Two AA cells lie one above the other in a toy, pointing opposite ways. This piece joins them in series at one end wall.

Measure from the upper cell's axis at the wall, X down toward the battery door, in mm. The upper cell shows its flat minus end, 2.1 to 3.4 off the wall. The lower cell, at X 14.6, shows its plus pip, at least 1.0 long and up to 5.5 across.

The piece slides in from the door's side, into a groove 9.5 wide that stops at X -4.8 and tapers to about 0.2 deep. Ribs along both edges stand 1.1 off the wall at the lower cell. A cell put in backwards must rest on those ribs and touch nothing. The lower cell's pip needs a firm seat, as it sets where that cell lies. The upper cell goes in first.

Peak current is 1.7 A, no wires. Each toy has two: 120,000 a year.

Only one of the two ends should spring. The lower cell gets a fixed dimple, 3 mm across and 0.24 mm high, pressed into the plate. Its top is then 0.44 mm off the wall, about 0.7 mm behind the ribs. A pip of 1.0 mm reaches it, and the flat end of a reversed cell does not.

The upper cell gets a tongue, cut free on three sides of the same plate, 5.4 mm wide and 10.6 mm long. Its root is toward the door, so the cell slides up it as it goes in. It is drawn at the 13.5° at which it sits. The press bends it 8° further, so that it still pushes on a short cell.

The plate is stamped from 0.2 mm spring steel strip and nickel-plated. One plate carries the current from cell to cell with no joint. It is 9.6 mm wide and 24.2 mm long, and a barb on each edge, standing out 0.25 mm, holds it in the groove. A 1.5 mm pilot hole beside the root positions the strip in the tool.

CAD program (CadQuery, mm):

```python
"""Bridge contact."""

import math
import cadquery as cq


def polar(r, angle):
    return cq.Vector(r * math.cos(math.radians(angle)), r * math.sin(math.radians(angle)))


CELL_Z = (60, 74.6)
CONTACT_T, CONTACT_W, TONGUE_W, TONGUE_L, TONGUE_RISE, TONGUE_R = 0.2, 9.6, 5.4, 10.6, 13.5, 1
TONGUE_ROOT = 7.9
TONGUE_GAP = 0.7
CONTACT_R = 0.5
CONTACT_HOLE_D = 1.5
BARB = 0.25
DIMPLE_D = 3
DIMPLE_H = 1.2 * CONTACT_T


def barb(x, y, dx, dy):
    """A tooth on an edge that runs anticlockwise through this point; it bites into the groove's side."""
    return [(x - dx, y - dy), (x + BARB * dy, y - BARB * dx), (x + dx, y + dy)]


# The blank about the upper cell's axis, with X toward the door
w = CONTACT_W / 2
start, end, tooth = -w, CELL_Z[1] - CELL_Z[0] + w, 12.5
contact_outline = [(start, -w), *barb(tooth, -w, 1, 0), (end, -w), (end, w), *barb(tooth, w, -1, 0), (start, w)]

TONGUE_BEND = math.radians(TONGUE_RISE) * (TONGUE_R + CONTACT_T / 2)
TONGUE_CREST = TONGUE_ROOT - TONGUE_BEND - TONGUE_L  # lies in the flat blank
CONTACT_HOLE = (TONGUE_ROOT + 2.2, 0)  # pilot
DIMPLE_AT = (CELL_Z[1] - CELL_Z[0], 0)

window_l = TONGUE_ROOT - TONGUE_CREST + TONGUE_GAP

plate = (
    cq.Workplane("XY")
    .polyline(contact_outline)
    .close()
    .extrude(CONTACT_T)
    .edges("|Z and (<X or >X)")
    .fillet(CONTACT_R)
    .edges("|Z")
    .edges(cq.selectors.BoxSelector((tooth - 1.5, -w - 1, -1), (tooth + 1.5, w + 1, 1)))
    .fillet(0.3)
    .copyWorkplane(cq.Workplane("XY"))
    .moveTo(*CONTACT_HOLE)
    .circle(CONTACT_HOLE_D / 2)
    .moveTo(TONGUE_ROOT - window_l / 2, 0)
    .rect(window_l, TONGUE_W + 2 * TONGUE_GAP)
    .cutBlind(CONTACT_T)
)

# The tongue's side view: it rises from its root
centre = cq.Vector(TONGUE_ROOT, TONGUE_R + CONTACT_T)
tongue = (
    cq.Workplane("XZ")
    .moveTo(TONGUE_ROOT, 0)
    .threePointArc(
        centre + polar(TONGUE_R + CONTACT_T, 270 - TONGUE_RISE / 2),
        centre + polar(TONGUE_R + CONTACT_T, 270 - TONGUE_RISE),
    )
    .polarLine(TONGUE_L, 180 - TONGUE_RISE)
    .polarLine(CONTACT_T, 90 - TONGUE_RISE)
    .polarLine(TONGUE_L, -TONGUE_RISE)
    .threePointArc(centre + polar(TONGUE_R, 270 - TONGUE_RISE / 2), centre + polar(TONGUE_R, 270))
    .close()
    .extrude(TONGUE_W / 2, both=True)
)

# The dimple's 45 degree cone, raised on top and hollow below
dimple = cq.Workplane(obj=cq.Solid.makeCone(DIMPLE_D / 2 + DIMPLE_H, DIMPLE_D / 2, DIMPLE_H)).translate((*DIMPLE_AT, 0))

result = plate.union(tongue).union(dimple.translate((0, 0, CONTACT_T))).cut(dimple)
```
